Debris up to 30 mm across rises through this part from a pool cleaner's floor into its bag. 30,000 a year; chlorinated water, full sun.

Datum: the floor under its axis; x rearward, z up, mm.

- Funnel neck, 63.4 outside, stands inside its foot from z 56.3.
- Frame deck: top at z 105, hole 69.6; a 4.2 screw comes up at x −43.
- Two water jets, front and rear, z 72: 10.5 mm shanks with a 3 mm key reaching 6.6 down. They must not turn.
- Feed mast, 22 across at x 74: its lug meets the plane y 0 from the right, with an M4 bolt at x 48, z 224.
- Bag collar, 0.5 kg: 72 mm neck, key 4 wide in front. Two snap-in pins at z 239, left and right: 6.5 shank, seat 37.2 from the axis, wall up to 4.4.
- Rubber flapper grips a bead at the rim, z 253.
- The cowl lifts off over it, with 39 free to each side.

The bag fixes the outside at 72 mm. I keep the bore as wide as the wall allows: 63.6 mm at its throat, level with the deck, 64.6 at the foot and 66.4 at the rim. That shape lets two long cores meet at the throat and draw out both ways.

The foot is 69 mm across and drops through the deck. A shoulder of 75 mm rests on it, and an ear takes the screw from below. The lug to the mast is 3 mm thick, with a web and two ribs, and steadies the tall tube near its top.

The jets' holes are keyed, so the jets keep pointing upward. Round pads thicken the wall at the two pins and end at 37.2 mm, inside the cowl's 39. The bead at the rim stands out 0.7 mm for the flapper.

ASA stands the sun on the part that shows above the cowl. It is injection moulded, with slides for the jets' holes.

The part in CadQuery (millimetres):

```python
"""Vacuum tube. The origin lies on the floor, under the tube's axis."""

import math
import cadquery as cq

DRAFT = 1
FUNNEL_Z = 56
DECK_Z = 105
TUBE_X, TUBE_D, TUBE_TOP, TUBE_FOOT, TUBE_FOOT_D = 42, 72, 253, FUNNEL_Z + 0.3, 69
TUBE_BORE = ((TUBE_FOOT, 64.6), (DECK_Z, 63.6), (TUBE_TOP, 66.4))
BAYONET_Z = 239
BAYONET_D = 6.5
RIB_TOP = 223
BAYONET_SEAT = TUBE_D / 2 + 1.2
TUBE_EAR_X, TUBE_EAR_H = -43, 14
LUG_X, LUG_Z, LUG_H, LUG_T = 90, 224, 22, 3
JET_Z = 72
JET_SHANK = 10.5
JET_KEY = (3, 6.6)


def turned(*corners):
    """The solid of revolution of corners (radius, height)."""
    return cq.Workplane("XZ").polyline(corners).close().revolve(360, (0, 0, 0), (0, 1, 0))


def post(x, y, z0, z1, d, draft=DRAFT):
    """An upright boss or hole of diameter d at z0 that narrows toward z1."""
    height = z1 - z0
    return cq.Solid.makeCone(d / 2, d / 2 - height * math.tan(math.radians(draft)), height, cq.Vector(x, y, z0), cq.Vector(0, 0, 1))


def pad(x0, x1, z0, z1, y, depth, radius=0):
    """A block with its sizes at y that narrows toward -y."""
    face = cq.Sketch().rect(x1 - x0, z1 - z0)
    if radius:
        face = face.vertices().fillet(radius).reset()
    return cq.Workplane("XZ", origin=((x0 + x1) / 2, y, (z0 + z1) / 2)).placeSketch(face).extrude(depth, taper=DRAFT)


def tube_bore():
    return turned((0, TUBE_FOOT), *((d / 2, z) for z, d in TUBE_BORE), (0, TUBE_TOP))


def jet_shank(x0, x1, play=0):
    """A jet's keyed shank, or with play its hole in the tube. It lies on the x axis."""
    width, reach = JET_KEY[0] + 2 * play, JET_KEY[1] + play
    shank = cq.Workplane("YZ", origin=(x0, 0, 0)).circle(JET_SHANK / 2 + play).extrude(x1 - x0)
    key = cq.Workplane("YZ", origin=(x0, 0, -reach / 2)).rect(width, reach).extrude(x1 - x0)
    return shank.union(key)


r, foot, lug, half = TUBE_D / 2, TUBE_FOOT_D / 2, LUG_X - TUBE_X, LUG_H / 2

tube = turned(
    (0, TUBE_FOOT), (foot - 0.5, TUBE_FOOT), (foot, TUBE_FOOT + 0.8), (foot, DECK_Z),
    (r + 1.5, DECK_Z), (r + 1.5, DECK_Z + 2.2), (r - 1, DECK_Z + 3), (r, 200),
    (r, TUBE_TOP - 2.5), (r + 0.7, TUBE_TOP - 2.5), (r + 0.7, TUBE_TOP - 1.2), (r, TUBE_TOP), (0, TUBE_TOP),
)

rib = (
    cq.Workplane("XY", origin=(0, 0, 190))
    .polyline([(r - 1.5, -3.2), (r + 1, -0.7), (r + 1, 0.7), (r - 1.5, 3.2)])
    .close()
    .extrude(RIB_TOP - 190)
)
for angle in range(45, 360, 45):
    tube = tube.union(rib.rotate((0, 0, 0), (0, 0, 1), angle))

tube = tube.union(pad(r - 2, r + 4, 190, LUG_Z, 0, LUG_T - 0.5, 1))  # a web under the lug

key = pad(-r - 8, 1 - r, BAYONET_Z - 1, BAYONET_Z + 8, 0, 2)  # keys the bag's collar
tube = tube.union(key).union(key.mirror("XZ"))

gusset = (
    cq.Workplane("XY", origin=(0, 0, 200))
    .polyline([(r - 4, 0), (r - 4, -9), (lug + 11, -LUG_T - 1), (lug + 12, 0)])
    .close()
    .extrude(50)
)
for s in (-1, 1):
    seat = cq.Solid.makeCone(6.5, 6.2, BAYONET_SEAT - (r - 2), cq.Vector(0, s * (r - 2), BAYONET_Z), cq.Vector(0, s, 0))
    z = LUG_Z + s * (half - 1)
    tube = tube.union(seat).union(pad(r - 3, lug + 11, z - 1, z + 1, -1, 7).intersect(gusset))

ear_web = cq.Workplane("XY").box(2 - r - TUBE_EAR_X, 2.4, TUBE_EAR_H - 0.5, centered=(False, True, False)).translate((TUBE_EAR_X, 0, DECK_Z))
tube = tube.union(post(TUBE_EAR_X, 0, DECK_Z, DECK_Z + TUBE_EAR_H, 8.8)).union(ear_web)
tube = tube.union(pad(r - 2, lug + 11.2, LUG_Z - half - 0.2, LUG_Z + half + 0.2, 0, LUG_T, 1))

tube = tube.cut(tube_bore())
for s in (-1, 1):
    start = r - 5
    tube = tube.cut(
        cq.Solid.makeCone(
            (BAYONET_D + 0.1) / 2, (BAYONET_D + 0.25) / 2, BAYONET_SEAT + 1 - start,
            cq.Vector(0, s * start, BAYONET_Z), cq.Vector(0, s, 0),
        )
    )
tube = tube.cut(cq.Workplane("XZ", origin=(lug, 1, LUG_Z)).circle(4.5 / 2).extrude(LUG_T + 2))
tube = tube.cut(post(TUBE_EAR_X, 0, DECK_Z, DECK_Z + TUBE_EAR_H - 2, 3.4, 0.5))
tube = tube.cut(jet_shank(-r, r, 0.15).translate((0, 0, JET_Z)))

result = tube
```
